Design the striking bar of a small fighting robot, clamped on a motor's M5 stud between an 8.6 mm boss and a 10 mm washer; the stud is plain, 4.96 mm across, for its first 3.4 mm above the boss. It spins anticlockwise seen from above at up to 14,300 rpm, and with the rotor's 1.7 × 10⁻⁶ kg m² it must store 10 J at 12,000 rpm, weigh 20 g at most and stay within 50 mm of the axis. Screw heads pass 2 mm below the boss's face, and a hit can load one tip with 330 N before the motor's shaft bends. The need is 150 a year, for use indoors.

A flat profile from 3 mm plate does the whole job: it clears the screw heads, and its hole sits entirely on the plain part of the stud. I laser-cut the outline, then drill and ream the hole to 5 mm so that the bar runs true.

The energy calls for mass at the tips. A plain bar 82.4 mm long and 7.8 mm wide would store about 8 J with the rotor. A hook at each end, between radii of 34 and 41.2 mm, brings that to 11.4 J, for 18 g in all. Each hook leads in the direction of spin and ends in a radial striking face 7.2 mm long.

At 330 N the arm bends beside the hub: 330 × 32 / 30.4 ≈ 350 MPa. Mild steel would yield there, while 450 HB wear steel stands about three times as much. The hub widens to 12 mm around the hole, and 2 mm fillets ease the arms into it.

The part in build123d (millimetres):

```python
"""Bar."""

from math import cos, hypot, radians, sin
from build123d import *

BAR_T, BAR_W, BAR_R, BAR_HUB_R = 3, 7.8, 41.2, 6
HOOK_R, HOOK_ANGLE = 34, 19
HEEL_FILLET, ROOT_FILLET, HUB_FILLET = 2, 1.5, 2
STUD_D = 5


def polar(r, angle):
    return r * cos(radians(angle)), r * sin(radians(angle))


half = BAR_W / 2
with BuildPart() as bar:
    with BuildSketch() as outline:
        # Two hooks: arcs of one ring that end in a radial striking face
        with PolarLocations(0, 2):
            Polygon((0, 0), (2 * BAR_R, 0), polar(2 * BAR_R, HOOK_ANGLE), align=None)
        Circle(HOOK_R, mode=Mode.SUBTRACT)
        Rectangle(2 * BAR_R + 1, BAR_W)
        Circle(BAR_HUB_R)
        Circle(BAR_R, mode=Mode.INTERSECT)
        for r, radius in ((BAR_R, HEEL_FILLET), (HOOK_R, ROOT_FILLET), (BAR_HUB_R, HUB_FILLET)):
            fillet([v for v in outline.vertices() if abs(abs(v.Y) - half) < 0.01 and abs(hypot(v.X, v.Y) - r) < 0.01], radius)
        Circle(STUD_D / 2, mode=Mode.SUBTRACT)  # reamed for the M5 propeller shaft; turning anticlockwise, a hit tightens the nut
    extrude(amount=BAR_T)

result = bar.part
```
